This plate is the underside of a quadcopter's centre frame, 15 mm below a matching top plate. It also takes the heat of four speed controllers. Datum: the rotors' centre, y towards the tail, mm.

- Four 15 mm square arms lie on it at 45°. Each needs M3 screws 54 and 72 out and a 4 mm pin 63 out, shared with the top plate.
- Power board: M3 at (26, −8.5) and its three quarter turns. Controllers, 26 × 14: at (17, −20) and its quarter turns. Motor plugs, 9.4 × 20, glued to the plate: at (39, −2) and its quarter turns.
- Camera coupling: M3 at (±16, −62) and (±16, −102); its 2.4 lead passes at (0, −72).
- Radio: M2.5 at (±20, 60) and (±20, 80); 6.35 jacks at (±31.5, 70). Tail panel: 2.9 screws at (±18, 99).
- Shell posts, 8.8 across: (±27, −48), (±40, −92), (±50, −10), (±48, 90).
- Air vents below (0, 0) and (0, 70).

Each rotor lifts 13 N, 325 out. Yearly need: 200.

The plate has to be stiff in its plane, conduct heat and carry many holes, so it is 1.5 mm 6061 sheet, laser-cut and anodised.

A rotor's lift reaches it as 13 N × 262 mm over the 16.5 mm between the plates' middles, or 206 N. Even if the pin took all of that, it would press on its hole with only 34 MPa.

The outline follows the jobs. Ears reach out to x = 55 under the arms, and the waist is 89 wide, which passes the side posts with 1.1 to spare. A narrow tongue carries the coupling and two more the tail panel. Only the posts at (±27, −48) go through the plate, in 9.6 holes.

A 26 mm centre hole and a rear window let air up from the vents. The hole stays clear of the controllers' footprints, so their pads lie on metal. A nose window lets the camera's lead through and saves mass.

The 4 mm pin holes are drilled in the jig that the top plate also uses, because a spring pin must line up through both.

CAD program (CadQuery, mm):

```python
"""Bottom plate. It cools the speed controllers too"""

import math
import cadquery as cq

ARM_ANGLES = (225, 315, 45, 135)  # front left, front right, rear right, rear left
ROOT_SCREWS_AT = (54, 72)
ROOT_PIN_AT = 63
ROOT_PIN_D = 4
PLATE = 1.5
M25_CLEAR = 2.8
M3_CLEAR = 3.2
SNUG = 0.3
COVER_SCREWS = ((40, -92), (27, -48), (50, -10), (48, 90))  # in the shell posts; only the second pair of posts goes through this plate
POST_D = 8.8
CENTRE_HOLE = 26  # in both plates: over the belly's vents, and round the power board's capacitors
BOTTOM_PLATE = ((20.5, -107, 4), (22, -66, 8), (30, -57, 3), (43, -57, 3), (48, -61, 3), (55, -54, 3), (55, -46, 3), (44.5, -30, 8), (44.5, 30, 8),
                (55, 46, 3), (55, 54, 3), (48, 61, 3), (38, 58, 3), (38, 74, 5), (25, 85, 5), (25, 103, 3), (11, 103, 3), (11, 85, 3))
BOTTOM_WINDOWS = (((11, -101, 3), (11, -62, 3), (14, -47, 3)), ((26, 46, 2), (26, 53, 2), (13, 55, 3), (13, 79, 3)))
SPACER_AT = (26, -8.5)
RADIO_Y = 70
RADIO_HOLES = (40, 20)
ANTENNA_X = 31.5
SMA_D = 6.35
TAIL_SCREWS = (18, 99)
GIMBAL_Y = -82
COUPLING_HOLES = (32, 40)


def corner(a, b, c, radius):
    """Start, middle and end of the arc that rounds the corner b."""
    u, v = (b - a).normalized(), (c - b).normalized()
    half = u.getAngle(v) / 2
    reach = radius * math.tan(half)
    return b - u * reach, b + (v - u).normalized() * (radius * (1 / math.cos(half) - 1)), b + v * reach


def rounded(corners):
    """A closed outline through corners (x, y) or (x, y, radius)."""
    spots = [cq.Vector(c[0], c[1]) for c in corners]
    turns = [corner(spots[k - 1], spots[k], spots[(k + 1) % len(spots)], c[2]) if len(c) > 2 and c[2] else (spots[k],)
             for k, c in enumerate(corners)]
    start = turns[-1][-1]
    outline = cq.Workplane("XY").moveTo(start.x, start.y)
    for turn in turns:
        outline = outline.lineTo(turn[0].x, turn[0].y)
        if len(turn) == 3:
            outline = outline.threePointArc(turn[1], turn[2])
    return outline.close()


def whole(half):
    """Both halves of an outline."""
    return [*half, *((-c[0], *c[1:]) for c in reversed(half) if c[0])]


def pairs(spots):
    """Each spot on the left and on the right."""
    return [(side * x, y) for x, y in spots for side in (-1, 1)]


def grid(size, y=0):
    """The corners of a rectangle on the centre line."""
    return pairs([(size[0] / 2, y - size[1] / 2), (size[0] / 2, y + size[1] / 2)])


def on_arm(angle, along, across=0):
    """x and y of a place on an arm."""
    c, s = math.cos(math.radians(angle)), math.sin(math.radians(angle))
    return along * c - across * s, along * s + across * c


ROOT_HOLES = [on_arm(angle, at) for angle in ARM_ANGLES for at in ROOT_SCREWS_AT]
ROOT_PINS = [on_arm(angle, ROOT_PIN_AT) for angle in ARM_ANGLES]
BAY_ANGLES = [angle - 45 for angle in ARM_ANGLES]
POWER_HOLES = [on_arm(angle, *SPACER_AT) for angle in BAY_ANGLES]

plate = rounded(whole(BOTTOM_PLATE)).extrude(PLATE)
for half in BOTTOM_WINDOWS:
    plate = plate.cut(rounded(whole(half)).extrude(PLATE))
for spots, d in ((ROOT_HOLES + POWER_HOLES + grid(COUPLING_HOLES, GIMBAL_Y) + pairs([TAIL_SCREWS]), M3_CLEAR), (ROOT_PINS, ROOT_PIN_D),
                 (grid(RADIO_HOLES, RADIO_Y), M25_CLEAR), (pairs([(ANTENNA_X, RADIO_Y)]), SMA_D + 2 * SNUG),
                 (pairs(COVER_SCREWS[1:2]), POST_D + 0.8), ([(0, 0)], CENTRE_HOLE)):
    plate = plate.pushPoints(spots).circle(d / 2).cutThruAll()

result = plate
```
